- What it is for: an upper load level of a delivery robot, carrying 10 kg, usually in a 400 x 300 mm tote set lengthwise. Bumps can treble the load.
- Datum: middle of the tray, on the rails' seats; x across, y along, z up.
- Rails: one at each side, 400 mm long. Their seats begin at x ±190, and upright legs behind them leave 420 mm between. M4 threads, 5 mm deep, at x ±197, y ±154.
- On top lies a 2 mm rubber mat that must not slide off and must cover the screws.
- Loads are lifted in from the front and must not slide out in a hard stop.
- Length: 560 mm at most. Height: 25 mm at most.
- Indoors, with spills and wiping.
- Quantity: 4,000 a year.

Ten kilograms over a 380 mm span needs depth rather than thick plastic. The tray is moulded in PC-ABS with a 3 mm floor on ribs 10 mm deep, 44 mm apart both ways. With a tote on it the middle bends under 49 N × 115 mm = 5.6 N m. Floor and ribs have a section modulus of about 750 mm³, so that is 7.5 MPa, or 23 MPa in a bump.

At 419 x 500 mm it fits between the rails' legs and leaves room round a tote. The rim rises 7 mm above the floor and 5 mm above the mat, holding both mat and tote. It dips by 2 mm at the ends, where loads are lifted in.

Screws sit in wells with 3 mm floors under the mat, and three ribs tie each well to the rim. The holes are slots, 4.5 x 6 mm, that point to the middle, so the tray stays centred however it shrinks.

CAD program (CadQuery, mm):

```python
"""Tray."""

import math
import cadquery as cq

CLEAR = {3: 3.4, 4: 4.5, 5: 5.5, 6: 6.6}  # ISO 273 medium clearance holes
TEE_R = 0.8  # inside corners of mouldings have half the wall, but only this on a face that shows or where a floor or ledge would sink it
SHRINK_SLOT = 1.5
WELL_D = 9
TRAY_W = 419
TRAY_L = 500
TRAY_H = 20
TRAY_CORNER = 55
TRAY_BOW = 2000
TRAY_FLOOR, TRAY_WALL, TRAY_RIB, TRAY_GRID, TRAY_DIP = 10, 3, 1.8, 44, 2
TRAY_SCREW_IN, TRAY_SCREW_Y, WELL_TIE_PITCH = 12.5, 154, 10


def four(*points):
    return [(sx * p[0], sy * p[1], *p[2:]) for sy in (-1, 1) for sx in (-1, 1) for p in points]


def plan(inset=0, z=0):
    """Straight sides, bowed ends and round corners, all tangent."""
    cx, centre = TRAY_W / 2 - TRAY_CORNER, TRAY_L / 2 - TRAY_BOW
    turn = math.acos(cx / (TRAY_BOW - TRAY_CORNER))
    cy = centre + math.sqrt((TRAY_BOW - TRAY_CORNER) ** 2 - cx ** 2)
    side, end, r = TRAY_W / 2 - inset, TRAY_L / 2 - inset, TRAY_CORNER - inset
    mx, my = cx + r * math.cos(turn / 2), cy + r * math.sin(turn / 2)
    ex, ey = cx + r * math.cos(turn), cy + r * math.sin(turn)
    return (
        cq.Workplane("XY", origin=(0, 0, z))
        .moveTo(side, -cy)
        .lineTo(side, cy)
        .threePointArc((mx, my), (ex, ey))
        .threePointArc((0, end), (-ex, ey))
        .threePointArc((-mx, my), (-side, cy))
        .lineTo(-side, -cy)
        .threePointArc((-mx, -my), (-ex, -ey))
        .threePointArc((0, -end), (ex, -ey))
        .threePointArc((mx, -my), (side, -cy))
        .close()
    )


def stack(rows):
    """The solid through rows of (height, inset)."""
    return cq.Workplane(obj=cq.Solid.makeLoft([plan(inset, z).val() for z, inset in rows], True))


def slotted(foot_d, top_d, height, slot):
    """A cone from z = 0 up, drawn out along x by the slot."""
    return (
        cq.Workplane("XY")
        .slot2D(slot + foot_d, foot_d)
        .workplane(offset=height)
        .slot2D(slot + top_d, top_d)
        .loft(ruled=True)
    )


top = TRAY_FLOOR + TRAY_WALL
rib = [
    (-TRAY_RIB / 2 + 0.2, 0),
    (TRAY_RIB / 2 - 0.2, 0),
    (TRAY_RIB / 2, TRAY_FLOOR + 1),
    (-TRAY_RIB / 2, TRAY_FLOOR + 1),
    (-TRAY_RIB / 2 + 0.2, 0),
]
ribs = (
    cq.Workplane("XZ")
    .placeSketch(cq.Sketch().rarray(TRAY_GRID, 1, 8, 1).polygon(rib))
    .extrude(TRAY_L / 2, both=True)
    .union(
        cq.Workplane("YZ")
        .placeSketch(cq.Sketch().rarray(TRAY_GRID, 1, 10, 1).polygon(rib))
        .extrude(TRAY_L / 2, both=True)
    )
)
# two more ribs tie each screw well to the rim
ties = cq.Sketch().push(
    [(s * TRAY_SCREW_Y + t * WELL_TIE_PITCH / 2, 0) for s in (-1, 1) for t in (-1, 1)]
).polygon(rib)
for x in (-TRAY_W / 2, TRAY_W / 2 - TRAY_SCREW_IN):
    ribs = ribs.union(cq.Workplane("YZ", origin=(x, 0, 0)).placeSketch(ties).extrude(TRAY_SCREW_IN))
ribs = ribs.intersect(plan(TRAY_WALL - 0.8).extrude(TRAY_H))

upper_room = (
    stack([(top, TRAY_WALL + 0.4), (TRAY_H + 1, TRAY_WALL - 0.2)])
    .faces("<Z").edges().fillet(TEE_R)
)
lower_room = (
    stack([(-1, TRAY_WALL), (TRAY_FLOOR, TRAY_WALL + 0.2)])
    .faces(">Z").edges().fillet(TEE_R)
)
# the rim dips at both ends
dip = (
    cq.Workplane("XZ")
    .polyline([(70, TRAY_H - TRAY_DIP), (160, TRAY_H + 1), (-160, TRAY_H + 1), (-70, TRAY_H - TRAY_DIP)])
    .close()
    .extrude(TRAY_L, both=True)
)
tray = (
    stack([(0, 1.2), (top - 1, 0), (TRAY_H, 0.3)])
    .cut(upper_room)
    .cut(lower_room)
    .union(ribs)
    .cut(dip)
)

# screw wells under the mat; their slots point to the middle, so the tray stays centred however it shrinks
boss = slotted(WELL_D + 3.4, WELL_D + 4, TRAY_FLOOR + 1, SHRINK_SLOT)
screw = cq.Workplane("XY").slot2D(SHRINK_SLOT + CLEAR[4], CLEAR[4]).extrude(TRAY_WALL)
well = slotted(WELL_D - 0.4, WELL_D, TRAY_FLOOR + 1, SHRINK_SLOT).translate((0, 0, TRAY_WALL))
for x, y in four((TRAY_W / 2 - TRAY_SCREW_IN, TRAY_SCREW_Y)):
    angle = math.degrees(math.atan2(y, x))
    tray = tray.union(boss.rotate((0, 0, 0), (0, 0, 1), angle).translate((x, y, 0)))
    for tool in (screw, well):
        tray = tray.cut(tool.rotate((0, 0, 0), (0, 0, 1), angle).translate((x, y, 0)))

result = tray
```
